- The part carries the magnetic flux and the copper cage of a two-pole induction motor: 200 Hz, 12,000 rpm idle, 2.1 Nm at most.
- Shaft: steel, with a seat 18.03 mm in diameter and 60 long behind a 24 mm shoulder. That shoulder is the datum.
- Stator: 38 mm bore, from 0 to 60 mm behind the datum, with 18 slots.
- Cage: fourteen straight copper bars, 3 mm thick, evenly spaced. Their centres lie 16.27 mm from the axis at mid-length and 16.53 at the core's ends. Each bar enters and leaves the core at points 20° apart around the axis.
- End rings: each bears on a core face between 25 and 29.9 mm diameter.
- Each bar pulls outwards with 108 N at idle speed.
- The motor is closed, and no cooling air reaches the rotor.
- We need 1,500 a year.

**Sheets.** The rotor passes 18 stator slots 200 times a second, so its surface sees flux ripple at 3,600 Hz. Thin insulated sheets of M270-35A electrical steel keep the eddy currents small, and 60 / 0.35 = 171 of them a core, 1,500 times a year, pay for a stamping tool.

**Slots.** Each sheet is turned slightly from the last, which gives closed slots twisted by 20°. That is one stator slot (360 / 18), so the pull of the slot openings evens out. A straight bar wanders 16.27 × (1 / cos 10° - 1) = 0.25 mm radially in such a slot. The slots are therefore 3.3 mm, on a 32.8 circle; at 3.2 the bars would bind. The 0.65 mm of steel outside them holds the bars in.

**Fits.** The bore is ground to 18 mm, 0.03 under the seat, and the core is shrunk on. The outside is 37.4 mm, which leaves a 0.3 gap; a wider one would need more magnetising current.

CAD program (CadQuery, mm):

```python
"""Rotor core."""

import cadquery as cq

ROTOR_BORE = 18
CORE_L = 60
STATOR_BORE = 38
AIR_GAP = 0.3
ROTOR_D = STATOR_BORE - 2 * AIR_GAP
SLOTS = 18
BARS = 14
BAR_SLOT = 3.3
BAR_PCD = 32.8
SKEW = 360 / SLOTS  # one stator slot

stock = 0

rotor_slots = (
    cq.Workplane("XY")
    .polarArray(BAR_PCD / 2, 0, 360, BARS)
    .circle(BAR_SLOT / 2)
    .twistExtrude(CORE_L, SKEW, combine=False)
)

core = (
    cq.Workplane("XY")
    .circle((ROTOR_D + stock) / 2)
    .circle((ROTOR_BORE - stock) / 2)
    .extrude(CORE_L)
    .cut(rotor_slots)
)

result = core
```
